Two battery housings lie side by side in a flooded hull. Please design the upper half of the cross frame that clamps them. The datum is the parting face with the lower half, midway between the housings.

- Housings: 200 mm across, 22 kg each, axes at y ±107 on the parting face, wrapped in 3 mm soft rubber.
- Lower half: takes vertical M8 clamp screws at y ±273.
- Stringers: channels 30 mm wide, seated 72 mm up at y ±240, one M8 screw each.
- Deck cover: underside 281 mm up, M8 screws at y ±160.

Foam strapped to the stringers pulls the frame up with at most 350 N. The deck comes off for service with this frame still on it, so the clamp screws are undone often. The frame lives in sea water. Stay within y ±300. We build 24 a year.

The frame sits in sea water and carries modest loads, so 20 mm HDPE plate will do. It needs no coating, and at 24 a year it is routed without tooling.

Each seat is 205 mm across. The housing in its rubber measures 206, so closing the halves squeezes the liner by 0.5 mm, a sixth of its thickness. Lugs 28 mm high reach out to y ±288 and take the clamp screws outboard of the stringers, where a key can get at them.

Threads cut in HDPE would creep under the foam's steady pull. The stringer and cover screws therefore run into cross dowels, in 12.2 mm holes 18 mm below the edge.

Above the stringer seats the frame narrows to y ±178, still wide enough for the cover screws. A 270 × 100 mm window takes out about half a kilogram high in the craft, and leaves 32 mm of plate over each housing.

CAD program (CadQuery, mm):

```python
"""Twin yoke.

x runs across the craft (the brief's y), y runs up from 280 below the parting face, and z runs through the plate.
"""

import cadquery as cq

SIDES = (1, -1)  # port, starboard
CLEAR = {3: 3.4, 4: 4.5, 5: 5.5, 6: 6.6, 8: 9, 10: 11, 12: 12.5, 16: 16.5, 22: 22.5}
RAIL_Y = 240
STRINGER_Z = 352
FRAME_T = 20
FRAME_HALF = 257
YOKE_HALF = 178
LINER_SET = 2.5
ROUTED_R = 6.5
LUG_Y, LUG_HALF, LUG_H = 273, 288, 28  # yoke and saddle are screwed together outboard of the stringers, where a key reaches from the open side
DECK_SCREW_Y = 160
DOWEL_HOLE = 12.2
DOWEL_EDGE = 18
DOWEL_REACH = 32
DECK = 565
WALL = 4
TUBE_D = 200
TUBE_Z = 280
BATTERY_Y = 107


def edge_holes(y, top, depth=DOWEL_REACH):
    """The ways of a pair of M8 screws, down into the plate's edge."""
    return (
        cq.Workplane("XZ", origin=(0, top, FRAME_T / 2))
        .pushPoints([(k * y, 0) for k in SIDES])
        .circle(CLEAR[8] / 2)
        .extrude(depth)
    )


def outline(corners):
    """A polygon's plate; a corner (x, y, r) is rounded."""
    plate = cq.Workplane("XY").polyline([c[:2] for c in corners]).close().extrude(FRAME_T)
    for x, y, r in (c for c in corners if len(c) > 2):
        plate = plate.edges(cq.selectors.NearestToPointSelector((x, y, FRAME_T / 2))).fillet(r)
    return plate


def both_sides(half):
    return half + [(-c[0], *c[1:]) for c in half[::-1] if c[0]]


SEAT_D = TUBE_D + 2 * LINER_SET  # yoke and saddle close face to face, and squeeze the rubber liner by up to a sixth
YOKE_TOP = DECK - WALL

# The upper half of a cross frame: it clamps the housings and carries stringers and covers.
lug = [(LUG_HALF, TUBE_Z, 2), (LUG_HALF, TUBE_Z + LUG_H, 2), (FRAME_HALF, TUBE_Z + LUG_H, ROUTED_R)]
yoke = outline(
    both_sides(
        [
            *lug,
            (FRAME_HALF, STRINGER_Z, 2),
            (218, STRINGER_Z, ROUTED_R),
            (218, 385, 30),
            (YOKE_HALF, 425, 30),
            (YOKE_HALF, YOKE_TOP),
        ]
    )
)

seats = (
    cq.Workplane("XY")
    .pushPoints([(k * BATTERY_Y, TUBE_Z) for k in SIDES])
    .circle(SEAT_D / 2)
    .extrude(FRAME_T)
)
window = cq.Workplane("XY").center(0, 465).rect(270, 100).extrude(FRAME_T).edges("|Z").fillet(25)
dowels = (
    cq.Workplane("XY")
    .pushPoints([(k * RAIL_Y, STRINGER_Z - DOWEL_EDGE) for k in SIDES])
    .pushPoints(
        [(k * RAIL_Y, STRINGER_Z - DOWEL_EDGE) for k in SIDES]
        + [(k * DECK_SCREW_Y, YOKE_TOP - DOWEL_EDGE) for k in SIDES]
    )
    .circle(DOWEL_HOLE / 2)
    .extrude(FRAME_T)
) if False else (
    cq.Workplane("XY")
    .pushPoints(
        [(k * RAIL_Y, STRINGER_Z - DOWEL_EDGE) for k in SIDES]
        + [(k * DECK_SCREW_Y, YOKE_TOP - DOWEL_EDGE) for k in SIDES]
    )
    .circle(DOWEL_HOLE / 2)
    .extrude(FRAME_T)
)

result = (
    yoke.cut(seats)
    .cut(window)
    .cut(edge_holes(LUG_Y, TUBE_Z + LUG_H, LUG_H))
    .cut(edge_holes(RAIL_Y, STRINGER_Z))
    .cut(edge_holes(DECK_SCREW_Y, YOKE_TOP))
    .cut(dowels)
)
```
